Last link of a welding robot, swinging in a fork 126 mm wide. x is the tool axis, y the swing axis; they cross at zero.

- **Swing reducer:** seats at y −44 facing −y; pilot 70 × 15.5, flange 90 × 8, eight M3 on 82. Its shaft's end bearing, 19 × 5, fills y −26.5 to −21.5.
- **Gear case:** on a face at y 50, x −41 to 71, z −44 to 23. Under it sit a 19 × 5 bearing on the y axis, a 10 mm pin at x 28.8, z −12.8, and bearings 24 × 12 at x 57.6, z −25.6.
- **Tool shaft:** bearing 86 × 8 from x 73, an 80 mm gear behind it, seal 58 × 4 from x 47, retainer 109 across from x 81 to 87 with eight M3 on 99.

A 22 mm cable enters from behind along x. Stay within 108 mm of the y axis. Torque about y: 28 N m steady, 96 peak. Hosed down, IP56. 500 a year.

Three sets of seats on crossing axes, at the far end of an arm, call for a light block bored in place. It is A356, sand cast over two cores and parted through both axes, with 2 mm left on the machined faces.

A front block carries the tool shaft, and two ears reach back to the swing axis. The gap between them is 45 mm at its narrowest, so the 22 mm cable can move as the wrist swings.

All seats are bored from three sides. The reducer's pilot and its shaft's end bearing are cut from the same side, and so line up. From the front come the flange bearing, the gear's 82 mm room and the seal. The gear case's face and bearing seats come from the far side.

The block is about 120 mm square and ends at x 87. Its corner swings at √(87² + 60²) = 106 mm, inside the limit, and leaves about 5 mm of wall round the retainer. Two threaded holes take grease plugs, and gauge pins have two reamed holes. Each is 6 mm deep, 7.2 with its drill point, and in the 5.3 mm wall round the retainer would break into the recess by 1.9 mm. So the block's gauge hole is at x 73, behind that recess, with 9.8 mm of metal left under it. Its mate on the tool's side is at x 93, so the gauge needs its pins 20 mm apart.

The model, in build123d:

```python
"""Wrist body. Number 5 is the swing about y, with its reducer and shaft; number 6 is the tool's turn about x, with the shaft that drives it."""

import math
from typing import NamedTuple
from build123d import *

ORIGIN, X, Y, Z = (0, 0, 0), Vector(1, 0, 0), Vector(0, 1, 0), Vector(0, 0, 1)
STOCK = 2  # left on cast faces for machining
DRAFT = 1  # degrees on cast walls, from the parting
BOND = 0.02  # on a bearing's seat, for retaining compound
PITCHES = {3: 0.5, 4: 0.7, 5: 0.8, 6: 1, 8: 1.25, 10: 1.5, 12: 1.75}
TAP_DRILLS = {3: 2.5, 4: 3.3, 5: 4.2, 6: 5, 8: 6.8, 10: 8.5, 12: 10.2}
CLEARANCES = {3: 3.4, 4: 4.5, 5: 5.5, 6: 6.6, 8: 9, 10: 11}
COUNTERBORES = {3: 6.5, 4: 8, 5: 10, 6: 11, 8: 15, 10: 18}
LOCK_WASHERS = {4: (4.3, 7, 0.5), 5: (5.3, 9, 1), 8: (8.4, 13, 1.2)}  # ribbed on both faces: bore, diameter, thickness


def facing(way, at=(0, 0, 0)):
    """The plane through at that looks along way."""
    return Plane(at, x_dir=Y if abs(way.X) > 0.9 else (X - way * way.X), z_dir=way)


def level(z):
    return Plane.XY.offset(z)


def side(y):
    """Drawn in x and z; extrudes toward -y."""
    return Plane.XZ.offset(-y)


def across(x):
    """Drawn in y and z; extrudes toward +x."""
    return Plane.YZ.offset(x)


def outline(plane, corners, inset=0):
    """A polygon; a corner's third number is its radius."""
    with BuildSketch(plane) as sketch:
        with BuildLine():
            Polyline(*[c[:2] for c in corners], close=True)
        make_face()
        for corner in corners:
            if len(corner) > 2:
                fillet(sketch.vertices().sort_by_distance(corner[:2])[0], corner[2])
        if inset:
            offset(amount=-inset)
    return sketch.sketch


def panel(plane, u0, u1, v0, v1, radius=0):
    """A rectangle between its limits, with rounded corners."""
    with BuildSketch(plane) as sketch:
        with Locations(((u0 + u1) / 2, (v0 + v1) / 2)):
            if radius:
                RectangleRounded(u1 - u0, v1 - v0, radius)
            else:
                Rectangle(u1 - u0, v1 - v0)
    return sketch.sketch


def disc(plane, d, *centres, bore=0):
    with BuildSketch(plane) as sketch:
        with Locations(*(centres or [(0, 0)])):
            Circle(d / 2)
            if bore:
                Circle(bore / 2, mode=Mode.SUBTRACT)
    return sketch.sketch


def polar(radius, degrees):
    return radius * math.cos(math.radians(degrees)), radius * math.sin(math.radians(degrees))


def ring(place, z, circle, count, start=0):
    """The points of a bolt circle about the z axis of place."""
    return [(place * Pos(*polar(circle / 2, start + 360 * k / count), z)).position for k in range(count)]


def axis_at(way, at=(0, 0, 0)):
    """The place of a round piece whose z runs along way."""
    return Location(facing(way, at))


def drafted(sketch, ahead, behind=None):
    """A prism that narrows from its sketch both ways, as a pattern does from the parting."""
    with BuildPart() as part:
        extrude(sketch, ahead, taper=DRAFT)
        if behind != 0:
            extrude(-sketch.face(), behind or ahead, taper=DRAFT)
    return part.part


def seen_from(place, points, way):
    """Points and a way in the coordinates of a piece that stands at place."""
    plane = Plane(place)
    return [plane.to_local_coords(Vector(p)) for p in points], Vector(*(round(v, 6) for v in plane.to_local_coords(plane.origin + way)))


class Holes(NamedTuple):
    """Holes of one size. They start at their points and run against way; a counterbore rises above them."""

    points: list
    way: Vector
    d: float
    depth: float
    kind: str = "drill"  # or "tap", "ream"
    through: bool = True
    counterbore: tuple = ()  # diameter, height
    point: float = 140  # the drill's angle

    @property
    def drill(self):
        return TAP_DRILLS[self.d] if self.kind == "tap" else self.d

    @property
    def drill_depth(self):
        return self.depth + (1.5 * PITCHES[self.d] + 0.3 if self.kind == "tap" and not self.through else 0)

    def tools(self):
        r, core = self.d / 2, self.drill / 2
        top = [(0, 0), (r, 0)]
        if self.counterbore:
            wide, high = self.counterbore
            top = [(0, high), (wide / 2, high), (wide / 2, 0), (r, 0)]
        floor = [(0, -self.depth)] if self.through else [(0, -self.drill_depth - core / math.tan(math.radians(self.point / 2)))]
        if self.drill_depth > self.depth:
            floor = [(core, -self.depth), (core, -self.drill_depth), *floor]
        with BuildPart() as tool:
            revolve(outline(Plane.XZ, [*top, (r, -self.depth), *floor]), Axis.Z)
        return [axis_at(self.way, p) * tool.part for p in self.points]

    def threads(self):
        return [{"male": False, "d": self.d, "pitch": PITCHES[self.d], "from": list(p), "to": list(Vector(p) - self.way * self.depth)} for p in self.points]


class Seat(NamedTuple):
    """A bored round with its floor at "at". cored: the diameter that is open before; lead: the chamfer at its mouth."""

    name: str
    at: tuple
    way: Vector
    d: float
    height: float
    cored: float = 0
    lead: float = 0

    def tools(self):
        r, h = self.d / 2, self.height
        mouth = [(r, h - self.lead), (r + self.lead, h)] if self.lead else [(r, h)]
        with BuildPart() as tool:
            revolve(outline(Plane.XZ, [(0, 0), (r, 0), *mouth, (0, h)]), Axis.Z)
        return [axis_at(self.way, self.at) * tool.part]


class Land(NamedTuple):
    """A milled flat about "at": all above it is cut away, up to height. Without a radius it is open all round."""

    name: str
    at: tuple
    way: Vector
    length: float
    width: float
    height: float = STOCK + 1
    radius: float = 0

    def tools(self):
        with BuildPart() as tool:
            extrude(panel(facing(self.way, self.at), -self.length / 2, self.length / 2, -self.width / 2, self.width / 2, self.radius), self.height)
        return [tool.part]


class Bolts(NamedTuple):
    """Screws of one size: where they bear, the way to the driver, and the thickness that they clamp. Those that clamp too little to stay stretched are locked by a washer."""

    heads: list
    way: Vector
    size: int
    length: float
    grip: float
    standard: str = "ISO4762"
    locked: bool = False

    @property
    def washer(self):
        return LOCK_WASHERS[self.size][2] if self.locked else 0

    def seen(self, place):
        return Bolts(*seen_from(place, self.heads, self.way), *self[2:])

    def clear(self, sunk=0, depth=None, wide=None):
        return Holes(self.heads, self.way, CLEARANCES[self.size], depth or self.grip, counterbore=(wide or COUNTERBORES[self.size], sunk) if sunk else ())

    def tapped(self, through=0):
        depth = through or math.ceil(2 * (self.length - self.grip - self.washer + 1.5 * PITCHES[self.size]) + 0.2) / 2
        return Holes([Vector(p) - self.way * self.grip for p in self.heads], self.way, self.size, depth, "tap", bool(through))

    def places(self):
        return [axis_at(self.way, p) for p in self.heads]


class Dowels(NamedTuple):
    """Pins that clock a joint, half in each piece. They are pressed into the one that way points out of.

    pivot: a point on the axis of the pilot or round pin that locates the joint. The pin is then a diamond pin, relieved toward it, so that both go in; else it is to ISO 2338."""

    points: list
    way: Vector
    d: int
    length: int
    pivot: tuple = ()

    def seen(self, place):
        return Dowels(*seen_from(place, self.points, self.way), *self[2:])

    def pressed(self):
        return Holes(self.points, self.way, self.d, self.length / 2 + 0.5, "ream", False)

    def slid(self):
        return self.pressed()._replace(way=-self.way)

    def through(self, thickness):
        """The holes of a thin piece that slides over them, reamed from its far face."""
        return Holes([Vector(p) + self.way * thickness for p in self.points], self.way, self.d, thickness, "ream")

    def places(self):
        planes = [Plane(p, x_dir=self.way.cross(Vector(p) - Vector(self.pivot)).cross(self.way), z_dir=self.way) if self.pivot else facing(self.way, p) for p in self.points]
        return [Location(plane.offset(-self.length / 2)) for plane in planes]


class Gear(NamedTuple):
    """Involute spur teeth, 20 degrees, between two heights; one tooth points along +x."""

    module: float
    teeth: int
    low: float
    high: float
    backlash: float

    @property
    def tip(self):
        return self.module * (self.teeth + 2)

    def gaps(self):
        m, angle = self.module, math.radians(20)
        pitch = m * self.teeth / 2
        base, root, tip = pitch * math.cos(angle), pitch - 1.25 * m, self.tip / 2 + 0.1
        tooth = (m * math.pi / 2 - self.backlash) / (2 * pitch) + math.tan(angle) - angle

        def flank(r, sign):
            rolled = math.acos(min(base / r, 1))
            return polar(r, sign * math.degrees(math.pi / self.teeth - tooth + math.tan(rolled) - rolled))

        foot = max(base, root + 0.3 * m)
        middle = (foot + tip) / 2
        with BuildSketch(level(self.low)) as sketch:
            with BuildLine():
                for sign in (1, -1):
                    ThreePointArc(flank(foot, sign), flank(middle, sign), flank(tip, sign))
                    Line(flank(foot, sign), (root, 0.55 * flank(foot, sign)[1]))
                Line((root, 0.55 * flank(foot, 1)[1]), (root, 0.55 * flank(foot, -1)[1]))
                Polyline(flank(tip, 1), (tip + m, 0), flank(tip, -1))
            gap = make_face(mode=Mode.PRIVATE)
            add([gap.rotate(Axis.Z, 360 * (k + 0.5) / self.teeth) for k in range(self.teeth)])
        return sketch.sketch


def zero_hole(at, way):
    """Each axis has two of these, one in each link. At its zero they lie side by side, and the pins of the mastering gauge go into both."""
    return Holes([Vector(at)], way, 4, 6, "ream", False, point=118)


def cored(body, rooms):
    """A casting: its drafted body, less the room of each core."""
    with BuildPart() as part:
        add(body)
        for room in rooms:
            add(room, mode=Mode.SUBTRACT)
    return part.part


def machined(blank, features):
    """The blank with its seats, flats and holes cut."""
    if not features:
        return blank
    with BuildPart() as part:
        add(blank)
        add([tool for feature in features for tool in feature.tools()], mode=Mode.SUBTRACT)
    return part.part


class Reducer(NamedTuple):
    """A reducer with its own output bearing: the case's seat at z = 0, the output toward +z."""

    name: str
    d: float
    flange: float
    pilot: tuple  # diameter, length
    output: tuple  # diameter, z of its face
    bore: float
    grams: tuple  # case, output, input


REDUCER_5 = Reducer("high-torque hat-type strain wave reducer size 20, 100:1, 52 Nm, 107 Nm peak, with crossed roller bearing", 90, 8, (70, 15.5), (66, 18), 26, (320, 410, 80))
FORK_Y = 63
EAR_Y, EAR_D, EAR_INNER, BLOCK, BLOCK_TOP, BLOCK_END, EAR_TOP, SEAM_X = 61, 104, 27, 60, 45, 87, -41, 78
BEARING_6_X, RETAINER_X, NIP = 73, 81, 0.1  # the bearing stands proud of its seat, so that the retainer clamps it
CASE_Y = 50
TRAIN_ANGLE = 24
WHEEL_D = 80
SPUR, IDLER = Gear(1, 18, CASE_Y + 1, CASE_Y + 6, 0.03), Gear(1, 45, CASE_Y + 1, CASE_Y + 6, 0.03)
TRAIN_STEP = SPUR.module * (SPUR.teeth + IDLER.teeth) / 2
TRAIN_AT = [axis_at(Y) * Rot(0, 0, TRAIN_ANGLE) * Pos(k * TRAIN_STEP, 0, 0) for k in range(3)]  # shaft 6, the idler, the hypoid pinion
SMALL_BEARING, IDLER_BEARING, PINION_BEARING = (10, 19, 5), (10, 22, 6), (12, 24, 6)  # 6800, 6900, 7901
NOSE_Y, PINION_Y = CASE_Y - 0.3 - SMALL_BEARING[2], CASE_Y - 2 * PINION_BEARING[2]
NOSE_5_Y = 21.5  # shaft 5 runs on through the wave generator into a bearing behind it
GEAR_CASE = [(EAR_TOP, 23, 8), (EAR_TOP, -23, 8), (-10, -23, 12), (12, -44, 12), (71, -44, 6), (71, 23, 6)]


def train(k, y):
    return (TRAIN_AT[k] * Pos(0, 0, y)).position


TWIST_AT = axis_at(X)
REDUCER_5_AT = axis_at(-Y, (0, REDUCER_5.output[1] + 1 - FORK_Y, 0))
REDUCER_5_Y, REDUCER_5_DEPTH = -REDUCER_5_AT.position.Y, 18
CASE_5_BOLTS = Bolts(ring(REDUCER_5_AT, REDUCER_5.flange, 82, 8, 22.5), -Y, 3, 14, REDUCER_5.flange)
CASE_5_DOWEL = Dowels(ring(REDUCER_5_AT, 0, 82, 1), -Y, 3, 8, ORIGIN)
GEAR_CASE_BOLTS = Bolts([(x, EAR_Y - 3, z) for x, z in ((-33, -14), (-33, 14), (6, -31), (43, -39), (66, -39.5), (66, -9), (56, 17), (24, 17))], Y, 3, 14, EAR_Y - 3 - CASE_Y)
IDLER_PIN = Dowels([train(1, CASE_Y)], Y, IDLER_BEARING[0], 20)  # it is the case's round dowel too
GEAR_CASE_DOWEL = Dowels([(-30, CASE_Y, 0)], Y, 4, 10, IDLER_PIN.points[0])
RETAINER_BOLTS = Bolts(ring(TWIST_AT, RETAINER_X + 3, 99, 8, 22.5), X, 3, 8, 3)
WRIST_PLUGS = [axis_at(Y, (0, -19, 30)), axis_at(-Z, (66, 13, -BLOCK)), axis_at(Z, (40, (CASE_Y + EAR_Y) / 2, 23))]
WRIST_CUTS = [
    Land("end face", (BLOCK_END, 0, 0), X, 2 * BLOCK + 8, 2 * BLOCK + 20),
    Seat("recess for the retainer", (RETAINER_X - NIP, 0, 0), X, 109.4, BLOCK_END - RETAINER_X + NIP, 76, 0.5),
    Seat("seat of the flange bearing", (BEARING_6_X, 0, 0), X, 86, RETAINER_X - NIP - BEARING_6_X, 76, 0.5),
    Seat("room of the hypoid wheel", (51, 0, 0), X, WHEEL_D + 2, BEARING_6_X - 51, 46),
    Seat("seat of the inner seal", (47, 0, 0), X, 58, 4, 46, 0.5),
    Seat("way for the flange", (BLOCK_TOP - 2, 0, 0), X, 52, 4, 46),
    RETAINER_BOLTS.tapped(),
    Seat("recess for the flange of reducer 5", REDUCER_5_AT.position, -Y, REDUCER_5.d + 1, EAR_Y + REDUCER_5_AT.position.Y, 0, 0.5),
    Seat("seat of reducer 5", REDUCER_5_AT.position + Y * REDUCER_5_DEPTH, -Y, REDUCER_5.pilot[0], REDUCER_5_DEPTH, 0, 0.5),
    Seat("seat of the inner bearing of shaft 5", (0, -NOSE_5_Y, 0), -Y, SMALL_BEARING[1] + BOND, REDUCER_5_Y - REDUCER_5_DEPTH - NOSE_5_Y, 0, 0.3),
    Seat("relief for its inner ring", (0, 0.5 - NOSE_5_Y, 0), -Y, 15, 0.5),
    CASE_5_BOLTS.tapped(),
    CASE_5_DOWEL.pressed(),
    Holes([WRIST_PLUGS[0].position - Y * 7], -Y, 6, 7, "tap"),
    Land("face for the gear case", (11, CASE_Y, -10.5), Y, 120.6, 67.6, BLOCK + 1 - CASE_Y, 5),
    Seat("seat of the nose bearing", train(0, NOSE_Y), Y, SMALL_BEARING[1] + BOND, CASE_Y - NOSE_Y, 0, 0.3),
    Seat("relief for its inner ring", train(0, NOSE_Y - 1), Y, 15, 1),
    Seat("seat of the pinion's bearings", train(2, PINION_Y), Y, PINION_BEARING[1] + BOND, CASE_Y - PINION_Y, 0, 0.3),
    Seat("way for the pinion", train(2, 16), Y, 18, PINION_Y - 16),
    GEAR_CASE_BOLTS.tapped(),
    GEAR_CASE_DOWEL.pressed(),
    IDLER_PIN.pressed(),
]
WRIST_SLANTS = [
    Holes([WRIST_PLUGS[1].position], -Z, 6, 8, "tap", False),
    Holes([WRIST_PLUGS[1].position + Z * 8], -Z, TAP_DRILLS[6], 15),
    zero_hole((0, -52, 58), Z),
    zero_hole((SEAM_X - 5, 0, -BLOCK), -Z),  # behind the retainer's recess, where the wall is too thin for it
]


def wrist_body():
    """Parted through axes 5 and 6."""
    end, inner = BLOCK_END + STOCK, EAR_INNER - 0.3
    with BuildPart() as part:
        extrude(panel(across(66), -BLOCK - 1, BLOCK + 1, -BLOCK, BLOCK, 21), end - 66)
        loft([panel(across(x), -y, y, -z, z, r) for x, y, z, r in ((66, BLOCK + 1, BLOCK, 21), (58, 60.7, 58, 24), (50, 59.5, 53, 28), (BLOCK_TOP - 1, 58, 45, 31))])
        extrude(panel(Plane.XY.offset(40), 50, 82, -26, 26, 5), 24, taper=5)  # pad on the block's +z side
        with BuildSketch(side(-EAR_INNER + 1)):  # near ear
            Circle(EAR_D / 2)
            add(outline(Plane.XY, [(14, -49), (70, -36), (70, 46), (5, 51.5)]))
        extrude(amount=EAR_Y - EAR_INNER + 2)
        revolve(outline(Plane.XZ.offset(43), [(34, 46), (34, 52, 4), (48, 60, 10), (SEAM_X - 2, 60, 3), (SEAM_X - 2, 46)]), Axis((0, -43, 46), X))  # bulge at its foot
        extrude(panel(level(46), -7, 7, -58, -46, 3), 12, taper=3)  # lug for the zero of axis 5
        extrude(panel(across(EAR_TOP - 1), EAR_INNER - 1, CASE_Y + 4, -23, 23, 6), 50 - EAR_TOP)  # far ear
        extrude(outline(side(CASE_Y + 4), [*GEAR_CASE[2:4], (60, -44), (60, 42), (50, 42), (-14, 20)]), CASE_Y + 4 - inner + 1)  # its ribs
        plan = [(-EAR_D / 2 - 2, -EAR_Y), (BLOCK_TOP, -EAR_Y), (66, -BLOCK - 0.5), (end + 2, -BLOCK - 0.5), (end + 2, BLOCK + 0.5), (66, BLOCK + 0.5), (52, 57.5), (52, CASE_Y + STOCK), (EAR_TOP, CASE_Y + STOCK),
                (EAR_TOP, inner), (BLOCK_TOP - 0.5, inner, 3), (BLOCK_TOP - 0.5, -inner, 3), (-EAR_D / 2 - 2, -inner)]
        add(drafted(outline(Plane.XY, plan), 70), mode=Mode.INTERSECT)
        with BuildPart():  # boss behind reducer 5
            extrude(disc(side(-EAR_INNER - 2), 80), -12, taper=10)
            add(drafted(panel(Plane.XY, -50, 50, -EAR_Y, -18.5), 50), mode=Mode.INTERSECT)
        with BuildPart(mode=Mode.SUBTRACT):  # the seam round the block
            extrude(panel(across(SEAM_X), -BLOCK - 3, BLOCK + 3, -BLOCK - 1, BLOCK), 1)
            extrude(panel(across(SEAM_X), 1 - BLOCK, BLOCK - 1, 0.6 - BLOCK, BLOCK - 0.6, 20), 1, mode=Mode.SUBTRACT)
            extrude(panel(across(SEAM_X), -27, 27, 0, BLOCK), 1, mode=Mode.SUBTRACT)
    return part.part


def wrist_rooms():
    with BuildPart() as bore:
        extrude(disc(across(BLOCK_TOP - 5), 46), 20)
        extrude(disc(across(53), 76), BLOCK_END - 48)
    with BuildPart() as recess:
        extrude(disc(side(REDUCER_5_AT.position.Y - STOCK), REDUCER_5.d - 4), 20)
        extrude(disc(side(REDUCER_5_AT.position.Y + 16), REDUCER_5.pilot[0] - 4), 20)
    return [bore.part, recess.part]


result = machined(cored(wrist_body(), wrist_rooms()), WRIST_CUTS + WRIST_SLANTS)
```
